- Connects a prosthetic hand to the wearer's forearm socket and encloses a cup that the stump turns. 20 a year.
- Datum: wrist seam, x = 0, on the wrist's axis; the arm lies toward +x, and angles run from +y toward +z.
- Hand side: a flange 51 mm across ends at x = 27. Four M3 screws at radius 21.5, at 60, 150, 240 and 330 degrees, pull the cuff against it. A 55 mm spigot lies ahead of it, with a 2 mm sealing ring that the cuff squeezes to 1.6 against a shoulder at x = 10.1. The cup's bearing, 26 mm across, lies flush in the flange's end, and the cuff must keep it from sliding out.
- Socket side, ending at x = 84: a ring that fits a 62 mm bore enters 14 mm. It has three lugs, 120 degrees apart, 5 mm wide and 1.4 high, starting 2.2 mm from its front end, and an M3 thread for a locking screw, 7 mm from that end and 20 degrees ahead of a lug as the ring turns to lock.
- The cup is 54 mm across at x = 35.5 and 61.2 at x = 63.5 to 69.5. A neck 22 mm across joins it to the hand. Its 30 degree lug, centred at 90 degrees, at radius 12.4 to 18.2 and from x = 32 on, must stop after 90 degrees each way.
- Worst load: 60 N at x = −129.
- Worn on the body all day.

Bulkhead, stops and blind bayonet grooves all lie inside one tube. Powder printing makes them in a single PA12 piece without tooling. Printed standing on its axis, the cuff comes out round, which the 62 mm bore needs.

The load bends the bulkhead's joint with 60 N × 0.156 m = 9.4 N m, about 220 N on the worst screw. The bulkhead is 4.5 mm thick and has pockets for 9 mm washers. Round a 6 mm spacer they press the nylon with only about 7 MPa. The spacer goes through the remaining 3 mm, so the screws clamp metal and don't loosen as nylon creeps. The bulkhead's 23.6 mm bore clears the neck by 0.8 and laps 1.2 over the bearing's rim, which keeps the bearing in.

The wall is about 2.2 mm through the middle and 3 at the mouth, where grooves 5.4 wide and 1.6 deep take the lugs and still leave 1.5. After a turn of 25 degrees, a screw through a 3.4 mm hole locks the ring.

Two inner lugs, 120 degrees either side of the cup's, leave exactly the 90 degrees of travel. The mouth is chamfered to lead the ring in.

CAD program (CadQuery, mm):

```python
"""Cuff. Its mouth locks on the forearm socket, which hangs from the elbow and takes weight and torque."""

import math
import cadquery as cq

CUFF = [(11.7, 31.3, 0.9), (53, 34, 200), (84, 34.2, 0.9)]
CUFF_BORE, CUFF_WALL = 27.8, 2.2
SOCKET_SEAT, SEAT_DEPTH, SLEEVE_BAND = 62, 14, 6  # bore and depth for the ring of the wearer's forearm socket; the sleeve runs just inside it
BAYONET_W, BAYONET_H, BAYONET_TURN, BAYONET_ANGLES = 5.4, 1.6, 25, (30, 150, 270)  # grooves for the ring's three lugs, 5 x 1.4
LOCK_SCREW_ANGLE = 315  # an M3 screw into the ring keeps the bayonet shut
WRIST_SCREWS = [(21.5 * math.cos(math.radians(a)), 21.5 * math.sin(math.radians(a))) for a in (60, 150, 240, 330)]
SPACER_D, CUFF_SPACER, WRIST_WASHER = 6, 3, (3.2, 9, 0.8)  # the wrist screws clamp metal only; ISO 7093
SENSOR_BACK = 27
BULKHEAD_T = 4.5
SENSOR_BORE = 23.6
SLEEVE_FLOOR = (35.5, 39)
SLEEVE_RANGE, LUG_ANGLE, LUG_R = 90, 30, (12.4, 18.2)


def pin_x(d, points, x0, x1):
    return cq.Workplane("YZ", origin=(x0, 0, 0)).pushPoints(points).circle(d / 2).extrude(x1 - x0)


def turn(profile):
    """A body of revolution from corners (along, radius, corner radius); the last corner is sharp."""
    path = cq.Workplane("XY").moveTo(*profile[-1])
    for before, corner, after in zip([profile[-1], *profile], profile[:-1], profile[1:]):
        p, radius = cq.Vector(*corner[:2]), corner[2] if len(corner) > 2 else 0
        if not radius:
            path = path.lineTo(p.x, p.y)
            continue
        a, b = (cq.Vector(*before[:2]) - p).normalized(), (cq.Vector(*after[:2]) - p).normalized()
        half = math.acos(a.dot(b)) / 2
        start, end = p + a * (radius / math.tan(half)), p + b * (radius / math.tan(half))
        middle = p + (a + b).normalized() * (radius * (1 / math.sin(half) - 1))
        path = path.lineTo(start.x, start.y).threePointArc((middle.x, middle.y), (end.x, end.y))
    return path.close().revolve(360, (0, 0, 0), (1, 0, 0))


def polar(radius, degrees):
    return radius * math.cos(math.radians(degrees)), radius * math.sin(math.radians(degrees))


def lug(middle, x0, x1):
    """A stop lug at that angle about the wrist's axis."""
    start, end = middle - LUG_ANGLE / 2, middle + LUG_ANGLE / 2
    corners = [polar(LUG_R[0], start), polar(LUG_R[1], start), polar(LUG_R[1], end), polar(LUG_R[0], end)]
    return cq.Workplane("YZ", origin=(x0, 0, 0)).polyline(corners).close().extrude(x1 - x0)


SEAT_X = CUFF[-1][0] - SEAT_DEPTH


def bayonet(angle):
    """A blind groove inside the cuff: in from the mouth, then round."""
    r, x, end = SOCKET_SEAT / 2, SEAT_X + 2, CUFF[-1][0] + 1
    half = math.degrees(BAYONET_W / 2 / r)

    def sweep(x1, degrees):
        section = cq.Workplane("XY").moveTo(x, r - 1).rect(x1 - x, BAYONET_H + 1, centered=False)
        return section.revolve(degrees, (0, 0, 0), (1, 0, 0))

    groove = sweep(end, 2 * half).union(sweep(x + BAYONET_W, 2 * half + BAYONET_TURN))
    return groove.rotate((0, 0, 0), (1, 0, 0), angle - half)


(x0, _, _), (x1, r1, _), (x2, _, _) = CUFF
wall, seat, screw_x = SENSOR_BACK + BULKHEAD_T, SOCKET_SEAT / 2, SEAT_X + SEAT_DEPTH / 2

cuff = turn([
    (x0, CUFF_BORE, 0.4),
    *CUFF,
    (x2, seat + 0.6),
    (x2 - 0.6, seat),
    (SEAT_X - SLEEVE_BAND - 2, seat),
    (x1 + 6, r1 - CUFF_WALL),
    (x1, r1 - CUFF_WALL, 60),
    (wall, CUFF_BORE + 2, 2),
    (wall, SENSOR_BORE / 2),
    (SENSOR_BACK, SENSOR_BORE / 2),
    (SENSOR_BACK, CUFF_BORE),
])
for side in (-1, 1):  # stops of the sleeve
    cuff = cuff.union(lug(90 + side * (SLEEVE_RANGE + LUG_ANGLE), wall - 1, SLEEVE_FLOOR[0] - 0.5))

cuff = cuff.cut(pin_x(SPACER_D + 0.2, WRIST_SCREWS, SENSOR_BACK, wall))
cuff = cuff.cut(pin_x(WRIST_WASHER[1] + 0.6, WRIST_SCREWS, SENSOR_BACK + CUFF_SPACER, SLEEVE_FLOOR[0]))

for angle in BAYONET_ANGLES:
    cuff = cuff.cut(bayonet(angle))
lock_plane = cq.Plane(origin=(screw_x, 0, 0), xDir=(1, 0, 0), normal=(0, *polar(1, LOCK_SCREW_ANGLE)))
cuff = cuff.cut(cq.Workplane(lock_plane).circle(3.4 / 2).extrude(40))

result = cuff
```
